The part anchors the air end of a soft bellows to a strip on the back of a glove. Measure z forward from its rear stop's face, and height from the cloth. The strip gives 16.5 mm between two stops, and ledges 11.2 mm wide, on a stem 8.8 mm wide, with their undersides at 2.7 mm on a 1.2 mm pad. The bellows' axis is at 12 mm. Its inlet, 6 mm across, enters from behind and widens to a bead of 14.8 mm that ends at z = 13.4. Then come an 11.4 mm neck and, from z = 16.5, folds 18 mm across. Pressure pushes the bellows backward with 25 N; vacuum pulls it forward with 9.5 N. The next digit leaves 18 mm of width. It goes on from above, after the bellows is in place. 150,000 a year.

Both forces can be taken by one wall standing in the neck: the first fold bears on its front under pressure, the bead on its back under vacuum. So the collar is an arch in ABS, 16.3 mm long, with a front wall about 3 mm thick and two legs that hook under the strip's ledges. It snaps down without glue, and the stops take the thrust with 0.1 mm of play at each end. At 16 mm wide it clears the next digit, but the 14.8 mm bead would leave only 0.6 mm of wall a side. I open a window in each side instead, 10.4 by 13.6 mm, and the bead stands in it under a 1.4 mm roof. The collar is injection moulded and parted across its middle, with half a degree of draft each way and a slide for each window.

CAD program (FreeCAD, mm):

```python
"""Inlet collar: y is the height from the cloth, and z runs forward from the collar's own rear face, 0.1 in front of the rear stop's face."""

import math

import FreeCAD as App
import Part
from FreeCAD import Vector

PAD_T = 1.2
LEDGE_AT = 2.7
AXIS_HEIGHT = 12
NECK_D = 11.4
HOOK, CLIP_PLAY = 1.2, 0.1  # the legs hook under the strip's ledges
COLLAR_L, COLLAR_W, COLLAR_H, COLLAR_WINDOW, COLLAR_ROOF = 16.3, 16, 21, (10.4, 13.6), 1.4
DRAFT = 0.5


def both_sides(half):
    return [*half, *[(-c[0], *c[1:]) for c in reversed(half)]]


def arch(width, height, bevel, slot):
    """The collar's outline: two hooked legs, a slot between them and a flat top."""
    leg, hook, catch = NECK_D / 2, NECK_D / 2 - HOOK, LEDGE_AT - CLIP_PLAY / 2
    return both_sides([(leg, slot), (leg, catch), (hook, catch), (hook, catch - 0.5), (hook + 0.6, PAD_T),
                       (width / 2, PAD_T), (width / 2, height - 1.4 * bevel), (width / 2 - bevel, height)])


def cone_face(r1, r2, height, base, angle, start=0):
    cone = Part.makeCone(r1, r2, height, base, Vector(0, 0, 1), angle)
    cone.rotate(base, Vector(0, 0, 1), start)
    return [f for f in cone.Faces if isinstance(f.Surface, Part.Cone)][0]


def drafted_half(outline, z_end, round_catch):
    """The drafted walls from the middle of the collar to one end, and that end's face."""
    middle, length = COLLAR_L / 2, COLLAR_L / 2
    inset = length * math.tan(math.radians(DRAFT))
    points = [Vector(x, y, middle) for x, y in outline]
    shift = Vector(0, 0, z_end - middle)
    last = len(points) - 1
    catches = {1: -90, last - 1: 180} if round_catch else {}  # start angles of the rounded inner corners

    normals = []
    for a, b in zip(points, points[1:]):
        along = (b - a).normalize()
        normals.append(Vector(-along.y, along.x, 0))

    def end_point(i, wall):
        if i in (0, last) or i in catches:
            return points[i] + shift + normals[wall] * inset
        n1, n2 = normals[i - 1], normals[i]
        return points[i] + shift + (n1 + n2) * (inset / (1 + n1.dot(n2)))

    faces, edges = [], []
    for i in range(last):
        a, b = end_point(i, i), end_point(i + 1, i)
        faces.append(Part.Face(Part.makePolygon([points[i], points[i + 1], b, a, points[i]])))
        edges.append(Part.LineSegment(a, b).toShape())
        if i + 1 in catches:
            corner = points[i + 1]
            halfway = (normals[i] + normals[i + 1]).normalize() * inset
            edges.append(Part.Arc(b, corner + shift + halfway, end_point(i + 1, i + 1)).toShape())
            faces.append(cone_face(0, inset, length, corner, 90, catches[i + 1]))

    r = NECK_D / 2
    edges.append(Part.Arc(end_point(last, last - 1), Vector(0, AXIS_HEIGHT + r + inset, z_end),
                          end_point(0, 0)).toShape())
    if z_end > middle:
        faces.append(cone_face(r, r + inset, length, Vector(0, AXIS_HEIGHT, middle), 180))
    else:
        faces.append(cone_face(r + inset, r, length, Vector(0, AXIS_HEIGHT, z_end), 180))
    faces.append(Part.Face(Part.Wire(edges)))
    return faces


def window_outline(x):
    r = 0.3 + abs(x) * math.tan(math.radians(DRAFT))
    y, z = COLLAR_H - COLLAR_ROOF - COLLAR_WINDOW[1] / 2, COLLAR_L / 2
    dz, dy = COLLAR_WINDOW[0] / 2 - 0.3, COLLAR_WINDOW[1] / 2 - 0.3
    corners = []
    for k, (sz, sy) in enumerate([(1, 1), (-1, 1), (-1, -1), (1, -1)]):
        angles = [math.radians(90 * k + a) for a in (0, 45, 90)]
        corners.append([Vector(x, y + sy * dy + r * math.sin(a), z + sz * dz + r * math.cos(a)) for a in angles])
    edges = []
    for k, corner in enumerate(corners):
        edges.append(Part.Arc(*corner).toShape())
        edges.append(Part.LineSegment(corner[2], corners[(k + 1) % 4][0]).toShape())
    return Part.Wire(edges)


def collar_window():
    return Part.makeLoft([window_outline(x) for x in (-2 * COLLAR_W, 0, 2 * COLLAR_W)], True, True)


# a long clip with a window in each side, snapped on between two stops of the strip
outline = arch(COLLAR_W, COLLAR_H, 0.7, AXIS_HEIGHT)
walls = drafted_half(outline, 0, False) + drafted_half(outline, COLLAR_L, True)
collar = Part.makeSolid(Part.Shell(walls))
collar = collar.cut(collar_window())

result = collar
Part.show(result)
```
